The floor of a classroom robot arm closes the base housing, carries electronics and holds the arm to a table against 2.9 N m; 3,000 a year. From the base's axis at table level (x right, y rearward, z up), the housing leaves a radius of 43.3 mm and a front bay 55.4 mm wide to y -52, with its bosses for 2.9 mm tapping screws ending at x ±22, y ±23.7, at z 30 in front and 20 behind; a 54 mm controller has its back at y -34.3, lower edge at z 1.5 and M3 threads at x ±8, z 9; an upright circuit board, 1.6 mm thick with its lower edge at z 3, has its front at y -11.4, screw holes at x ±22, z 26 and a 9 mm wide jack at z 13.3 standing 11 mm forward of the board and reaching inward to x -22.2. Table fixings are M4 screws or 4.8 mm toy-brick pins (8 mm grid, holes 7 mm deep with 6.2 x 0.8 mm recesses for the collars).

Posts, brackets and pin sleeves all rise from one floor, so I mould it in PC-ABS, with slides for the sideways holes.

The load path comes first. Each of the four posts takes the housing's screw from above and an M4 brass insert from below, on one line. Tilting at 2.9 N m pulls 2.9 / 0.044 = 66 N on a pair of inserts, 33 N each, and 9.5 mm bosses surround them. Between screw and insert the posts are cored, to avoid thick plastic.

The floor is 2.8 mm thick, but only 1.4 mm under the controller, whose edge sits at 1.5 mm. Two ribbed brackets take its M3 screws. Ribs from the front posts reach back to the circuit board and hold its screws, and lips at the floor keep its lower edge. The left front post is notched for the jack.

Nine sleeves, 7 mm deep, take the toy-brick pins, with recesses for their collars.

The part in build123d (millimetres):

```python
"""Base plate."""

import math
from functools import cache
from build123d import *

WALL = 2
RIB = 1.2
DRAFT, LEAST = 0.7, 0.55  # degrees: on walls, and in holes and on seats
PLAY = 0.15  # a side, round what lies in a pocket
LEAD_IN = 0.4
PILOT, PILOT_DEPTH = 1.6, 7.5  # for 2 mm tapping screws
STOUT_PILOT = 2.3
STOUT_BOSS = 6.2
BRICK_HOLE = 4.8
BRICK_DEPTH = 7
BRICK_RECESS, BRICK_RECESS_DEPTH = 6.2, 0.8
TIGHT = 0.02  # four times this comes off the insert's diameter for its hole
BASE_R = 45.3
PORCH_FRONT = -51.7
CORE = 54
CORE_BACK = -34.3
CORE_SCREWS = [(-8, 9), (8, 9)]  # x and z
BASE_WELL_X = 22
BASE_WELL_Y = 23.7
BASE_POSTS = [(sx * BASE_WELL_X, sy * BASE_WELL_Y, 30 if sy < 0 else 20) for sx in (-1, 1) for sy in (-1, 1)]  # x, y, height
BASE_PINS = [(x, y) for x in (-16, 0, 16) for y in (0, 16)] + [(0, 32), (-32, 0), (32, 0)]
BASE_INSERT = (5, 6)
BASE_INSERT_BOSS = 9.5  # at the foot of each post, as high as the insert's hole is deep
PLATE_FLAT = 42.4  # at the plate's rear, for its gate
PLATE, SILL = 2.8, 1.4  # the plate under the controller
POWER_BOARD_Y, POWER_BOARD_THICK = -11.4, 1.6  # y of its front face
POWER_BOARD_SCREW_Z = 26
JACK_X = -36.6
JACK_Z = 13.3
JACK_WIDTH = 9
JACK_HEIGHT = 11
JACK_LENGTH = 14.4


def slope(length, degrees=DRAFT):
    return abs(length) * math.tan(math.radians(degrees))


def post(x, y, start, end, d, draft=DRAFT):
    """A round boss, pin or hole along z: d across at start, widening toward end."""
    place = Plane((x, y, start), (1, 0, 0), (0, 0, end - start))
    if not draft:
        return Solid.make_cylinder(d / 2, abs(end - start), place)
    return Solid.make_cone(d / 2, d / 2 + slope(end - start, draft), abs(end - start), place)


def block(xs, ys, start, end, draft=DRAFT, corner=0):
    """A rib, pad or pocket along z: xs by ys at start, widening toward end."""
    grow = slope(end - start, draft)
    outlines = []
    for z, more in ((start, 0), (end, grow)):
        x0, x1, y0, y1 = min(xs) - more, max(xs) + more, min(ys) - more, max(ys) + more
        outline = Wire.make_polygon([(x0, y0, z), (x1, y0, z), (x1, y1, z), (x0, y1, z)])
        outlines.append(outline.fillet_2d(corner + more, outline.vertices()) if corner else outline)
    return Solid.make_loft(outlines, ruled=True) if draft else Solid.extrude(Face(outlines[0]), (0, 0, end - start))


def turned(*profile, sweep=360):
    """A body of revolution about z from (radius, z) corners."""
    return Solid.revolve(Face(Wire.make_polygon([(r, 0, z) for r, z in profile])), sweep, Axis.Z)


def sideways(direction, solid):
    """Lays a feature that is drawn along z along "+X", "-X", "+Y" or "-Y"; its own y then points along z."""
    turn = {"-Y": 0, "+X": 90, "+Y": 180, "-X": -90}[direction]
    return Rot(0, 0, turn) * Rot(90, 0, 0) * solid


def about(centre, size):
    return (centre - size / 2, centre + size / 2)


def pilot(x, y, start, way, depth=PILOT_DEPTH, d=PILOT):
    """The cored hole for a tapping screw that enters at start and runs toward way, with its lead-in."""
    rim, r = d / 2 + LEAD_IN * 0.75, d / 2 + slope(3, LEAST)
    profile = [(0, -0.3), (rim, -0.3), (rim, 0), (r, LEAD_IN), (r - slope(depth, LEAST), depth), (0, depth)]
    return Pos(x, y, start) * turned(*((r, way * z) for r, z in profile))


def brick_hole(x, y, face, way, draft=LEAST, from_outside=False):
    """A hole for a toy-brick pin, with the recess for its collar; it runs from face toward way, and is drafted toward its core pin's root."""
    ends = (face + way * (BRICK_RECESS_DEPTH - 0.1), face + way * (BRICK_DEPTH + 0.3))
    return [post(x, y, *(ends[::-1] if from_outside else ends), BRICK_HOLE, draft),
            post(x, y, face - way, face + way * BRICK_RECESS_DEPTH, BRICK_RECESS, 0)]


def insert_hole(x, y, face, way, d, length):
    """The catalogue's hole for a brass insert that is melted in from face."""
    return post(x, y, face + way * (length + 1), face - way, d - 4 * TIGHT, LEAST)


def base_plate_holes():
    """What the three slides form: pilots for the board's screws, holes for the controller's, and a notch for the jack in the left front post."""
    rear = [sideways("+Y", pilot(side * BASE_WELL_X, POWER_BOARD_SCREW_Z, POWER_BOARD_Y, -1, 7)) for side in (-1, 1)]
    front = [sideways("-Y", post(x, z, -CORE_BACK - 3, 80, 3.4, 0)) for x, z in CORE_SCREWS]
    notch = block((-POWER_BOARD_Y - 1.4, JACK_HEIGHT + 0.3 - POWER_BOARD_Y), about(JACK_Z, JACK_WIDTH + 0.8), -JACK_X - JACK_LENGTH - 0.4, 80, corner=0.3)
    return rear, front, [sideways("-X", notch)]


@cache
def make_base_plate():
    # Closes the base, and carries the controller and the power board
    front = POWER_BOARD_Y + slope(POWER_BOARD_SCREW_Z - PLATE, LEAST)
    with BuildPart() as plate:
        with BuildSketch():
            Circle(BASE_R - WALL - 0.25)
            with Locations((0, PORCH_FRONT + 0.1)):
                Rectangle(CORE + 1, 25, align=(Align.CENTER, Align.MIN))
            split(bisect_by=Plane.XZ.offset(-PLATE_FLAT))
        extrude(amount=PLATE)
        add(block(about(0, 2 * CORE), (PORCH_FRONT - 1, CORE_BACK), SILL, PLATE + 1, 0), mode=Mode.SUBTRACT)
        add([post(x, y, height, 1, STOUT_BOSS, 2.2) for x, y, height in BASE_POSTS])
        add([post(x, y, BASE_INSERT[1] + 1, 1, BASE_INSERT_BOSS) for x, y, _ in BASE_POSTS])
        for x, y, height in BASE_POSTS:
            if y < 0:  # a rib from each front post to the board, which leans with its draft
                add(block(about(x, 3.6), (y, POWER_BOARD_Y - slope(height - 0.5 - POWER_BOARD_SCREW_Z, LEAST)), height - 0.5, 1, LEAST))
        add([block(about(x, 4), ys, 5, 1) for x in (-27, 27) for ys in ((front + POWER_BOARD_THICK + PLAY, front + 3.5), (front - 2, front - PLAY))])  # lips for its edge
        for x, z in CORE_SCREWS:  # brackets for the controller
            add(block(about(x, 10.4), (CORE_BACK + 0.07, CORE_BACK + WALL - 0.07), z + 4, 1, LEAST))
            add([block(about(x + side * 4.5, RIB), (CORE_BACK + 1, CORE_BACK + 6), z + 2, 1) for side in (-1, 1)])
        add([post(x, y, BRICK_DEPTH, 1, BRICK_HOLE + 2.8) for x, y in BASE_PINS])
        add([cut for x, y in BASE_PINS for cut in brick_hole(x, y, 0, 1)], mode=Mode.SUBTRACT)
        for x, y, height in BASE_POSTS:  # an M4 insert from below, the shell's screw from above
            add([insert_hole(x, y, 0, 1, *BASE_INSERT), post(x, y, height - 10.5, 1, 3.4, 1.5), pilot(x, y, height, -1, 9, STOUT_PILOT)], mode=Mode.SUBTRACT)
        add([cut for cuts in base_plate_holes() for cut in cuts], mode=Mode.SUBTRACT)
    return plate.part


result = make_base_plate()
```
